- One of a pair of ears that join an air cylinder's end plate to its pivot pin.
- Measured from the pin's centre, the end plate's face is 56 mm up. The plate is 140 mm square.
- The pin is 20 mm thick, with 62 mm of plain length for the pair, the gap and 1 mm of play.
- Between the ears a pivot shaft, 36 mm thick across its flats, needs a gap of 37 mm.
- The cylinder swings up to 26° each way on the pin.
- Room: a floor plate lies 73 mm below the pin, and bearings stand 111 mm to each side.
- The cylinder pushes with up to 11.5 kN, shared by the two ears.
- Indoors. Need: 120 a year.

The pin leaves 61 mm for the pair, and 37 mm of that is gap, so each ear is 12 mm thick. Laser-cut S355 plate of that gauge does it, welded to the end plate.

Each ear takes 5.7 kN. On the pin that is 5,700 / (20 x 12) = 24 MPa, which is low for this steel.

The ear is 78 mm wide, which gives a long seam on the end plate and 29 mm of metal beside the eye. It ends 28 mm below the pin's centre, with corners rounded to 14 mm, far from the floor plate at any swing.

The 20 mm eye is reamed together with its partner's after welding. Otherwise weld distortion would make the pin bind.

The part in build123d (millimetres):

```python
"""Clevis lug. It lies flat: the origin is the pin's centre on one face of the ear, and the brief's "up", toward the end plate, is +Y."""

from collections import namedtuple
from build123d import *

WALL_T = 12
PIN_D = 20
CLEVIS_Z = 56
LUG_W = 78
LUG_NOSE = 28
LUG_R = 14
Z = Vector(0, 0, 1)
DRILL_POINT = 0.3  # length of a drill's point, in diameters
Drilled = namedtuple("Drilled", "at along d depth blind tap pitch tap_depth seat seat_d ream", defaults=(False, 0, 0, 0, 0, 0, False))


def hole_shape(hole):
    r = hole.d / 2
    side = [(r, 0)]
    if hole.tap:
        side = [(hole.tap / 2, 0), (hole.tap / 2, hole.tap_depth), (r, hole.tap_depth)]
    elif hole.seat:
        side = [(hole.seat_d / 2, 0), (hole.seat_d / 2, hole.seat), (r, hole.seat)]
    end = side[:-1] if hole.tap_depth == hole.depth else [*side, (r, hole.depth)]
    with BuildPart() as tool:
        with BuildSketch(Plane.XZ):
            Polygon((0, 0), *end, (0, hole.depth + DRILL_POINT * hole.d * hole.blind), align=None)
        revolve(axis=Axis.Z)
    return Plane(hole.at, z_dir=hole.along).location * tool.part.solid()


def drill(holes):
    add([hole_shape(hole) for hole in holes], mode=Mode.SUBTRACT)


def symmetric(half, radius=0):
    """An outline from the corners of its right half."""
    with BuildSketch() as outline:
        Polygon(*half, *[(-x, y) for x, y in reversed(half) if x], align=None)
        if radius:
            fillet(outline.vertices(), radius)
    return outline.sketch


LUG_HOLES = [Drilled(Z * WALL_T, -Z, PIN_D, WALL_T, ream=True)]


def lug_outline():
    with BuildSketch() as outline:
        add(symmetric([(LUG_W / 2, -LUG_NOSE), (LUG_W / 2, CLEVIS_Z)]))
        fillet(outline.vertices().group_by(Axis.Y)[0], LUG_R)
    return outline.sketch


outline = lug_outline()
thickness = WALL_T
holes = LUG_HOLES

with BuildPart() as piece:
    extrude(outline, amount=thickness, dir=Z)
    if holes:
        drill(holes)

result = piece.part
```
